Design the spring that cushions first contact in a prosthetic foot for a 100 kg wearer. Its front is clamped up against the flat underside of the main spring by two M6 joints, 32 mm apart, whose 8 mm sleeves and 14 mm countersunk heads must not stand below it; with the datum midway between them on that face, the main spring curves away upward from 46 mm behind. The shell's heel pad meets it about 127 mm behind and 33 mm below the datum, with 1,330 N for two million steps and 4,480 N once, and it should give at least 6 mm in a step and adapt to a 5 degree cross slope. The insole lies 10.5 mm under the datum and comes 0.19 mm nearer for each millimetre toward the toe. The workshop has a heated press and needs 600 a year.

The blade leaves the main spring about 80 mm ahead of the heel load, so a step bends it with 106 N m. In carbon and epoxy laminate of 92 GPa, 6 mm thick and 52 mm wide net of the split, that is 341 MPa, or 0.37% strain; 0.45% is the limit for two million steps. At 5 mm it would reach 0.53%. Behind the arch it thins to 3 mm at the tip, which adds travel.

A 2 mm split runs from the heel to a 4 mm eye 20 mm behind the joints, so each half takes its own side of a slope. The holes are countersunk at 90 degrees to 15 mm, which hides the heads. The front is bevelled to 4 mm: at full thickness its end would clear the insole by only about 1.2 mm.

The blank is hot-pressed and routed. Bakelite, as listed, serves to prove tools only; a spring of it would break under a wearer.

The model, in CadQuery:

```python
"""Heel spring."""

import math

import cadquery as cq

HEEL_TIP, HEEL_FRONT = -147, 17
HEEL_T_LAND, HEEL_T_TIP, HEEL_T_FRONT = 6, 3, 4
HEEL_TIP_Z = -32
HEEL_TOP = [(-127, -31, 52), (-73, 0, 82)]  # the heel's pad and the arch: x, z, radius
HEEL_UNDER = [(-126, -34, 55), (-70.5, -HEEL_T_LAND, 80), (9, -HEEL_T_LAND, 10)]  # the front is bevelled to clear the insole
HEEL_PLAN = [(HEEL_TIP, 23.5, 21), (-90, 23.5, 200), (-40, 28, 200), (HEEL_FRONT, 28, 14)]
SPLIT = 2
HEEL_MOUTH_R = 3
HEEL_SPLIT_END = -20
SPLIT_EYE = 4  # a drilled end keeps the split from running on
BOLT_PITCH = 32
NUT_HOLE = 8
NUT_SINK = 15


def rounded_polygon(corners):
    """A closed outline from corners of x, y, radius; radius 0 stays sharp."""
    points = [c[:2] for c in corners]
    outline = cq.Sketch().polygon(points + points[:1])
    for x, y, r in corners:
        if r:
            outline = outline.vertices(cq.NearestToPointSelector((x, y, 0))).fillet(r).reset()
    return outline


def side_view():
    """The laminate's section between its two faces: tip, pad, arch and land."""
    top = [(HEEL_TIP, HEEL_TIP_Z, 0), *HEEL_TOP, (HEEL_FRONT, 0, 0)]
    under = [(HEEL_TIP, HEEL_TIP_Z - HEEL_T_TIP, 0), *HEEL_UNDER, (HEEL_FRONT, -HEEL_T_FRONT, 0)]
    return rounded_polygon(top + under[::-1])


def plan_view(corners):
    """A spring's outline from above, alike on both sides."""
    return rounded_polygon([(x, -y, r) for x, y, r in corners] + corners[::-1])


def split_cutter(split_end, tip, mouth_r):
    """The split, with its rounded mouth at the tip."""
    half = SPLIT / 2
    mid = mouth_r * (1 - math.sqrt(0.5))
    return (
        cq.Workplane("XY")
        .moveTo(split_end, -half)
        .lineTo(tip + mouth_r, -half)
        .threePointArc((tip + mid, -half - mid), (tip, -half - mouth_r))
        .lineTo(tip, half + mouth_r)
        .threePointArc((tip + mid, half + mid), (tip + mouth_r, half))
        .lineTo(split_end, half)
        .close()
        .extrude(50, both=True)
    )


BOLT_SPOTS = [(0, side * BOLT_PITCH / 2) for side in (-1, 1)]

# A cured laminate, routed to its outline and split from one end
outline = cq.Workplane("XY").placeSketch(plan_view(HEEL_PLAN)).extrude(50, both=True)
eye = cq.Workplane("XY").center(HEEL_SPLIT_END, 0).circle(SPLIT_EYE / 2).extrude(50, both=True)
blade = (
    cq.Workplane("XZ")
    .placeSketch(side_view())
    .extrude(40, both=True)
    .intersect(outline)
    .cut(split_cutter(HEEL_SPLIT_END, HEEL_TIP, HEEL_MOUTH_R))
    .cut(eye)
)

# The sleeve nuts sit in the land's underside
underside = cq.Plane(origin=(0, 0, -HEEL_T_LAND), xDir=(1, 0, 0), normal=(0, 0, -1))
spring = (
    blade.copyWorkplane(cq.Workplane(underside))
    .pushPoints(BOLT_SPOTS)
    .cskHole(NUT_HOLE, NUT_SINK, 90)
)

result = spring
```
